A breaker's moving contact is carried by an arm on a turning crossbar, one arm a pole. With the contacts closed, y is forward and z up from the crossbar's axis.
- Pivot: a 3 mm pin at y 0, z 10, in a crossbar slot 2.9 mm wide at its narrowest. Under the arm the crossbar rises to z 5.4 as far as y 14.
- Contact pad: 5 x 7 mm, brazed underneath at y 46, z 0, pressed with 7 N.
- Spring: 7 mm diameter, pushes up at y -11, z 10.
- Braid: 8 AWG, welded to the arm's side at y -9, z 13.
- Motion: 28° with the crossbar, plus 2.5° on the pin as the contacts close and 16° more in a fault.
- Steel arc plates: their slot is 10 mm wide at y 51 and narrows to 3 mm at y 55.
- 20 A, 14 kA faults, 5,000 operations; 9,000 a year.

The slot in the crossbar leaves little width, so the arm is a flat blade standing on edge: 2.5 mm thick, and deep in the direction in which it is loaded. It is copper ETP, since it carries the current, pierced and blanked in a die.

Inside the crossbar the lower edge runs at z 6. That leaves 0.6 mm over the crossbar at y 14, just what 2.5° of movement on the pin uses up. Further out the blade slopes down to z 0 to carry the pad, and ends at y 50.5, short of where the arc plates' slot narrows.

Behind the pin a 4 mm deep tail takes the spring underneath and the braid on its side. To give 7 N at the pad the spring must push 7 x 46 / 11 = 29 N, which bends the tail to only about 17 MPa. The tail is also the smallest conductor, 4 x 2.5 = 10 mm², or 2 A/mm².

The pin hole is 3.2 mm, so the arm swings freely.

The model, in OpenSCAD:

```openscad
// Contact arm.

$fn = 96;

ARM_T = 2.5;
CONTACT_Y = 36;
CROSSBAR = [-10, 16];
ARM_PIN = [0, 10];
eps = 0.1;

tip = CONTACT_Y - CROSSBAR[0];

// Polygon with every corner, inner and outer, rounded to r
module outline(points, r) {
    offset(r = r) offset(delta = -r)
        offset(r = -r) offset(delta = r)
            polygon(points);
}

// The side profile lies in the YZ plane, the thickness along x
rotate([90, 0, 90])
difference() {
    linear_extrude(height = ARM_T, center = true)
        outline([
            [-14, 10], [-7, 10], [-1.5, 6], [22, 6],
            [tip - 5, 0], [tip + 4.5, 0], [tip + 4.5, 5],
            [22, 11.5], [5, 14], [-14, 14]
        ], r = 1.3);

    translate(ARM_PIN)
        cylinder(d = 3.2, h = ARM_T + 2 * eps, center = true);
}
```
